Fixed gear and mounting body of a robot wrist's strain wave reducer. z = 0 is its motor face; the output is at +z.
- Meshes with a flexing cup of 100 teeth, two fewer than here, from z = -1.5 to 7. The cup's tips reach 44.56 mm diameter and draw in to 43.04. The envelope of its teeth, carried on just past their tips, is 0.628, 0.511 and 0.248 mm wide at diameters 43.9, 44.1 and 44.6.
- Fits a 63 H7 bore above the flange and a 48 H7 recess below, made for a pilot 2 mm high.
- Flange: six 4.5 mm holes from 48° and six M4 from 18°, on 71 mm.
- At z = 21 it carries a 62 mm bearing ring with a 47.99 x 3.5 spigot and ten M3 screws on 56 mm from 0°, reaching 8 mm in.
- O-rings: 54 x 1.5 at the motor face, 48 x 1 at the bearing.
- 70 N m peak torque, 64 N m tilt.
- 3,000 a year. The shop cannot grind teeth.

Teeth that cannot be ground must be cut in metal that is already hard. I use ductile iron, bought as hollow bar austempered to 300 HB, turned and drilled, with the 102 gaps broached last. They run straight through, and the bore behind them opens to 46 mm, past their 44.76 mm roots, so the broach runs out.

The flanks are convex arcs through the three given widths. At the tips, on 43.72 mm, each flank curls away so that an entering tooth misses the corner. The roots leave 0.1 mm beyond the cup's tips.

The flange is 79 mm across and 8 mm thick. Above it a 4 mm band fits the housing bore, and the rest steps down to 62 mm so that only the band locates. The M3 threads are 9.5 mm deep, beyond the screws' 8 mm. The O-ring grooves are 1.15 and 0.8 mm deep, which squeezes the cords by 23% and 20%.

The model, in CadQuery:

```python
"""Circular spline."""

from math import radians, sqrt, tan
import cadquery as cq

EDGE, SMALL_EDGE = 0.5, 0.3  # chamfers
HOLE_EDGE = 0.15  # countersink at the mouths of holes
DRILL_POINT = 140
PITCH = {3: 0.5, 4: 0.7, 5: 0.8}  # metric coarse threads
CLEARANCE = {3: 3.4, 4: 4.5, 5: 5.5}
RATIO = 50
CUP_TEETH = 2 * RATIO
RING_TEETH = CUP_TEETH + 2
MODULE = 0.4
WAVE = 0.8 * MODULE  # how far the cup is bent out and in at the balls of the oval bearing inside its rim; with this much a tooth travels along the ring's flank, and about 40 teeth lie within 0.01 of it
WORKING_DEPTH = 0.9 * MODULE  # at the balls; 0.42 at the rim, where the cup flares
CUP_TIP_D, CUP_ROOT_D = 43.8, 42.5
RING_TIP_D = CUP_TIP_D + 2 * (WAVE - WORKING_DEPTH)
RING_GAP = ((43.9, 0.628), (44.1, 0.511), (44.6, 0.248))  # diameter and width: a convex arc on the envelope of the cup's tooth over its whole face
RING_MOUTH_W = 0.79  # the gap at the tips: each flank curls away there, so a tooth of the loaded cup comes in clear of the corner
RING_ROOT_D = 44.76
FLANGE_D, FLANGE_T = 79, 8
PILOT_D, PILOT_H = 48, 2  # size 17 motor pilot, 48 h7
BAND_D, BAND_H = 63, 4  # size 17 housing band, 63 h7
BODY_D, BODY_H = 62, 21
MOUNT_PCD, MOUNT_N, MOUNT_THREAD = 71, 6, 4  # size 17 flange: 6 x 4.5 and 6 x M4 in turn on 71
MOUNT_ANGLE = 48
MOUNT_TAP_ANGLE = MOUNT_ANGLE - 180 / MOUNT_N
RING_TEETH_W = 10
CAVITY_D = 46  # grease room round the cup
SPIGOT_D = 48
RECESS_H = 3.8
JOINT_GLAND_D = 50.8
JOINT_GLAND_H = 0.8
FACE_RING_BORE = 54
FACE_GLAND_D, FACE_GLAND_W, FACE_GLAND_H = FACE_RING_BORE + 0.2, 2, 1.15  # the ring is stretched into it
SCREW_PCD = 56
SCREW_N = 10
SCREW_D = 3
SCREW_TAP_DEPTH, SCREW_DRILL_DEPTH = 9.5, 11


def half_section(*corners):
    """The half section of a turned piece through corners (diameter, z)."""
    return cq.Workplane("XZ").polyline([(d / 2, z) for d, z in corners]).close()


def rims(part, *places):
    """The circular edges about the axis at places (diameter, z)."""
    return part.edges("%CIRCLE").filter(
        lambda e: any(abs(e.radius() - d / 2) < 1e-4 and (e.Center() - cq.Vector(0, 0, z)).Length < 1e-4 for d, z in places)
    )


def ring_gap():
    """The tip's corner and three points on the flank of the circular spline's gap on +X."""
    return [(sqrt(d**2 - width**2) / 2, width / 2) for d, width in ((RING_TIP_D, RING_MOUTH_W), *RING_GAP)]


def ring_gap_line():
    """That gap from tip to tip: a round root, and on each side a convex flank that runs into its tip relief."""
    side = [cq.Vector(x, y, 0) for x, y in ring_gap()]
    other = [cq.Vector(p.x, -p.y, 0) for p in side]
    edges = [cq.Edge.makeThreePointArc(other[-1], cq.Vector(RING_ROOT_D / 2, 0, 0), side[-1])]
    for tip, *points in (side, other):
        flank = cq.Edge.makeThreePointArc(*reversed(points))
        edges += [flank, cq.Edge.makeTangentArc(flank.endPoint(), flank.tangentAt(1), tip)]
    return edges


def blind_thread(d, tap_depth, drill_depth):
    """A blind tapped hole below z = 0, with its countersink and the drill's point."""
    core = d - PITCH[d]
    point = core / 2 / tan(radians(DRILL_POINT / 2))
    return half_section(
        (0, 0), (d + 2 * HOLE_EDGE, 0), (d, -HOLE_EDGE), (d, -tap_depth), (core, -tap_depth), (core, -drill_depth), (0, -drill_depth - point)
    ).revolve(360, (0, 0, 0), (0, 1, 0))


band_top, teeth_top, recess_z = FLANGE_T + BAND_H, RING_TEETH_W - PILOT_H, BODY_H - RECESS_H
gland_z = BODY_H - JOINT_GLAND_H
screw_hole = blind_thread(SCREW_D, SCREW_TAP_DEPTH, SCREW_DRILL_DEPTH).val()
flanks, tip = ring_gap_line(), ring_gap()[0]
inner = cq.Vector(CUP_ROOT_D / 2, 0, 0)
gap = cq.Wire.assembleEdges([
    *flanks,
    cq.Edge.makeLine(cq.Vector(tip[0], tip[1], 0), inner),
    cq.Edge.makeLine(inner, cq.Vector(tip[0], -tip[1], 0)),
])
gap_cutter = cq.Solid.extrudeLinear(gap, [], cq.Vector(0, 0, PILOT_H + BODY_H))

spline = half_section(
    (RING_TIP_D, -PILOT_H), (PILOT_D, -PILOT_H), (PILOT_D, 0), (FLANGE_D, 0), (FLANGE_D, FLANGE_T), (BAND_D, FLANGE_T),
    (BAND_D, band_top - (BAND_D - BODY_D) / 2), (BODY_D, band_top), (BODY_D, BODY_H), (JOINT_GLAND_D, BODY_H),
    (JOINT_GLAND_D, gland_z), (SPIGOT_D, gland_z), (SPIGOT_D, recess_z), (CAVITY_D, recess_z),
    (CAVITY_D, teeth_top + (CAVITY_D - RING_TIP_D) / 2), (RING_TIP_D, teeth_top),
).revolve(360, (0, 0, 0), (0, 1, 0))
spline = rims(spline, (FLANGE_D, 0), (FLANGE_D, FLANGE_T), (RING_TIP_D, -PILOT_H)).chamfer(EDGE)
spline = rims(spline, (PILOT_D, -PILOT_H), (BODY_D, BODY_H), (SPIGOT_D, gland_z)).chamfer(SMALL_EDGE)

face_gland = cq.Workplane("XY").circle(FACE_GLAND_D / 2 + FACE_GLAND_W).circle(FACE_GLAND_D / 2).extrude(FACE_GLAND_H)
mount_holes = (
    cq.Workplane("XY")
    .polarArray(MOUNT_PCD / 2, MOUNT_ANGLE, 360, MOUNT_N)
    .circle(CLEARANCE[MOUNT_THREAD] / 2)
    .extrude(FLANGE_T)
)
mount_taps = (
    cq.Workplane("XY")
    .polarArray(MOUNT_PCD / 2, MOUNT_TAP_ANGLE, 360, MOUNT_N)
    .circle(MOUNT_THREAD / 2)
    .extrude(FLANGE_T)
)
spline = spline.cut(face_gland).cut(mount_holes).cut(mount_taps)
spline = spline.edges("%CIRCLE").filter(lambda e: e.radius() < MOUNT_THREAD).chamfer(HOLE_EDGE)

screw_holes = (
    cq.Workplane("XY", origin=(0, 0, BODY_H))
    .polarArray(SCREW_PCD / 2, 0, 360, SCREW_N)
    .eachpoint(lambda loc: screw_hole.moved(loc), useLocalCoordinates=True)
)
gaps = (
    cq.Workplane("XY", origin=(0, 0, -PILOT_H))
    .polarArray(0, 180 / RING_TEETH, 360, RING_TEETH)
    .eachpoint(lambda loc: gap_cutter.moved(loc), useLocalCoordinates=True)
)
result = spline.cut(screw_holes).cut(gaps)
```
